Every arm of a folding quadcopter turns through 90° on a pin like this, by hand and outdoors, and the pin must come out again when an arm is replaced. It crosses a fork that is 43 mm wide outside and 34.2 inside, with reamed 5 mm bores countersunk at 90° to 6.72 mm on the outer faces, and the arm's socket between them, 34 mm wide, whose 5 mm bore starts 1.5 mm inside each flank. Nothing may stand proud of the fork, rotor thrust loads the pin across with 1.2 kN, and 1,200 are needed a year.

Wear and easy removal matter more here than strength. The pin is turned from 420 stainless, hardened to 45 HRC and ground to 4.97 mm, so it runs in the 5 mm bores with 0.03 of play and does not rust fast.

It is 40 mm long and ends 1.5 mm below each face of the fork. Each end has an M3 thread, 8 mm deep, and a small countersink that continues the cone in the fork. A flat-head screw at each end then sits flush and keeps the pin from sliding out. Taking out the screws frees it.

Even if the socket pressed on the pin evenly from end to end, half the load, 600 N, on a lever of 10.8 mm would bend its solid middle to about 540 MPa. Steel of this hardness yields at more than 1,000. The ends have 0.3 mm chamfers to start them in the bores.

The model, in build123d:

```python
"""Main pivot."""

from build123d import *

PIN_CHAMFER = 0.3
PIN_PLAY = 0.03
CSK_D = 6.72  # countersink for ISO 10642 M3
PIVOT_D = 5
PIVOT_SUNK = 1.5
PIVOT_THREAD = 8
FORK_W = 43
PIVOT_L = FORK_W - 2 * PIVOT_SUNK

with BuildPart() as pin:
    Cylinder((PIVOT_D - PIN_PLAY) / 2, PIVOT_L)
    chamfer(pin.edges().filter_by(GeomType.CIRCLE), PIN_CHAMFER)
    with Locations(Plane.XY.offset(PIVOT_L / 2), Plane.XY.reverse().offset(PIVOT_L / 2)):
        CounterSinkHole(3 / 2, CSK_D / 2 - PIVOT_SUNK, PIVOT_THREAD, 90)
        Hole(2.5 / 2, PIVOT_THREAD + 2)

result = pin.part
```
